Two gearmotors lie tail to tail across a small robot, and one piece must hold both down and stop them from being pulled out sideways with 100 N at a wheel. Measured from the axle line and the robot's middle, each can is 15 mm in diameter and runs from 4.5 to 29.5 mm out, followed by a gearhead 6.5 mm high above the axle; the wheel's hollow hub turns round them from 26.5 mm outward, with a 19.4 mm bore for its first 5.5 mm. The body offers a seat 7.5 mm above the axle, 51 mm wide and starting 16.6 mm ahead of it, with M3 screws coming up 11.3 mm ahead at 9.5 and 20 mm to each side. Four leads rise within 4 mm of the middle, 11 to 14 mm ahead, a circuit board lies 12.25 mm above the axle, and 300 robots are built a year.

The sideways pull decides the shape. At each end a hook, 5 mm wide and 1.3 mm thick, reaches into the hub and drops a 0.9 mm lip over the can's shoulder, with 0.2 mm of end play. Its upper corners pass 9.15 mm from the axis, and 9.25 mm at the hub's face, where the hook widens into the plate, so it stays at least 0.45 mm inside the turning bore.

At 100 N the hook carries 100 / 6.5 = 15 MPa of tension, and at most 100 x 1.55 / 1.41 = 110 MPa of bending, if the can bears on the lip's tip. 6061-T6 yields at about 276 MPa.

The lips stand below the flat underside, so the plate is milled from bar and not cut from sheet. Between the hooks it is 3.8 mm thick, which gives the M3 threads their length and leaves 0.95 mm under the board.

A slot 8.6 mm wide, open to the front, passes the leads. Six holes lie over the cans.

The part in build123d (millimetres):

```python
"""Motor plate.

x runs across from the robot's middle, y to the rear with the axle at 85.5, z up from the body's seat, 7.5 above the axle.
"""

from build123d import *

SIDES = (1, -1)
AXLE_Y = 85.5
WHEEL_X = 26.5  # the hub's inner face
CUP_DEPTH = 14
CAN_L = 25
GEARHEAD_L = 10.5
GEARHEAD_X = WHEEL_X + CUP_DEPTH - 0.5
CAN_FRONT_X = GEARHEAD_X - GEARHEAD_L
CAN_END_X = CAN_FRONT_X - CAN_L
END_PLAY = 0.2  # at each end of the can, to the body's rib and to the motor plate's hook
SENSOR_W = 17
SEAT_PLAY = 0.1
SIDE_SENSOR_AT = (48.5, 60.3)
NOTCH_FRONT, NOTCH_REAR = (SIDE_SENSOR_AT[1] + s * (SENSOR_W / 2 + SEAT_PLAY) for s in (-1, 1))
TAIL_W = 2 * (WHEEL_X - 1)
CORNER_R, SMALL_R, OUTER_R = 3.2, 2.2, 1.5  # inside corners of the 6 and 4 mm cutters; outside corners
RUN_OUT = 7  # how far an open pocket reaches past the metal
RIB_W = 2 * (CAN_END_X - END_PLAY)
CLAMP_T, CLAMP_REAR_Y, CLAMP_R = 3.8, 88, 1
STEP_X, STEP_L, STEP_DEPTH = 17, 1.5, 1  # the rear edge stands out in the middle and steps in toward each wheel
VENT_X, VENT_Y, VENT_D, SMALL_VENT_D, VENT_PITCH = 12.4, 82.2, 6, 3.5, 6
LEAD_NOTCH_Y = 77  # a notch for the motor leads
CLAMP_SCREWS = [(s * x, 74.2) for x in (9.5, 20) for s in SIDES]
CLAMP_SCREW_D = 3
HOOK_W, HOOK_T, HOOK_R, LIP_L, LIP_H = 2 * (CLAMP_REAR_Y - AXLE_Y), 1.3, 0.5, 1.5, 0.9
LIP_X = CAN_FRONT_X + END_PLAY


def both_sides(corners):
    """A face from the corners (x, y, radius) of its +x half, front to rear."""
    corners = [*corners, *((-x, y, r) for x, y, r in reversed(corners))]
    face = Face(Wire.make_polygon([(x, y) for x, y, _ in corners]))
    for x, y, r in corners:
        if r:
            face = face.fillet_2d(r, [face.vertices().sort_by_distance((x, y, 0))[0]])
    return face


def pocket_pair(x0, x1, y0, y1):
    """A pocket with round corners, and its mirror image."""
    with BuildSketch() as plan:
        with Locations(*((s * (x0 + x1) / 2, (y0 + y1) / 2) for s in SIDES)):
            RectangleRounded(x1 - x0, y1 - y0, CORNER_R)
    return plan.sketch


def across(half_width, front, rear):
    return both_sides([(half_width, front, 0), (half_width, rear, 0)])


def motor_plate_plan():
    hook_front, hook_end = CLAMP_REAR_Y - HOOK_W, LIP_X + LIP_L
    outline = both_sides([(TAIL_W / 2, NOTCH_REAR, CLAMP_R), (TAIL_W / 2, hook_front, SMALL_R), (hook_end, hook_front, HOOK_R), (hook_end, CLAMP_REAR_Y, HOOK_R),
                          (STEP_X + STEP_L, CLAMP_REAR_Y, SMALL_R), (STEP_X, CLAMP_REAR_Y + STEP_DEPTH, OUTER_R)])
    with BuildSketch() as plan:
        add(outline)
        with Locations((0, NOTCH_REAR)):
            SlotOverall(2 * (LEAD_NOTCH_Y - NOTCH_REAR), RIB_W, rotation=90, mode=Mode.SUBTRACT)
    return plan.sketch


def between_lips():
    return across(LIP_X, NOTCH_REAR - RUN_OUT, CLAMP_REAR_Y + RUN_OUT)


def over_hooks():
    return pocket_pair(TAIL_W / 2, LIP_X + RUN_OUT, NOTCH_REAR - RUN_OUT, CLAMP_REAR_Y + RUN_OUT)


plan, underside, steps = motor_plate_plan(), between_lips(), over_hooks()
with BuildPart() as plate:
    extrude(Pos(0, 0, -LIP_H) * plan, LIP_H + CLAMP_T, dir=(0, 0, 1))
    extrude(underside, LIP_H, dir=(0, 0, -1), mode=Mode.SUBTRACT)
    extrude(Pos(0, 0, HOOK_T) * steps, CLAMP_T, dir=(0, 0, 1), mode=Mode.SUBTRACT)
    with Locations(*((s * VENT_X, VENT_Y, CLAMP_T) for s in SIDES)):
        Hole(VENT_D / 2)
        with GridLocations(2 * VENT_PITCH, 0, 2, 1):
            Hole(SMALL_VENT_D / 2)
    with Locations(*((x, y, CLAMP_T) for x, y in CLAMP_SCREWS)):
        Hole(CLAMP_SCREW_D / 2)  # tapped M3

result = plate.part
```
